- Four of these hold a relay panel off the back sheet of its cabinet.
- The panel's mounting plate is 3 thick. Its rear face stands 23 in front of the back sheet, which is 2 thick.
- Fixing points: 345 to each side of the centre line, in two rows 395 apart. The plate has 6.6 holes there for M6 x 12 flange bolts, whose flanges are 14.2 across.
- The panel is wired on a bench and then put in from the front. Nobody can then reach behind it, and the back sheet may not be pierced.
- Load: the panel weighs about 25 kg with its devices (estimate), so 61 N hangs on each point.
- Dry indoor air. 1,200 a year.

With no access from behind, the thread must already be in the cabinet when the panel arrives. A tapped round pillar, welded to the back sheet, gives both the thread and the distance.

- **Length:** 23, the whole gap, faced square so that the four pillars carry the plate flat.
- **Diameter:** 16, a little more than the bolt's 14.2 flange, so the plate is clamped between two faces of similar size. It leaves 5 of wall round the thread.
- **Thread:** M6 right through. The bolt passes 3 of plate and engages 9, one and a half diameters.
- **Stress:** 61 N x 23 / 394 mm³ = 3.6 N/mm² at the weld, so size follows from the joint and not from strength.

At 1,200 a year, turning from bright S235 bar is quick: face, drill, tap, chamfer both ends by 0.5, part off. The thread is masked when the cabinet is coated.

The part in CadQuery (millimetres):

```python
"""Panel pillar."""

import cadquery as cq

SHEET_T = 2
FRAME_T = 3
RELAY_DEEP = 420
PANEL_Y = 390

outside = 16
bore = 6
high = RELAY_DEEP - 2 * SHEET_T - FRAME_T - PANEL_Y
edge = 0.5

result = (
    cq.Workplane("XY")
    .circle(outside / 2)
    .extrude(high)
    .edges("%CIRCLE")
    .chamfer(edge)
    .faces(">Z")
    .workplane()
    .hole(bore)
)
```
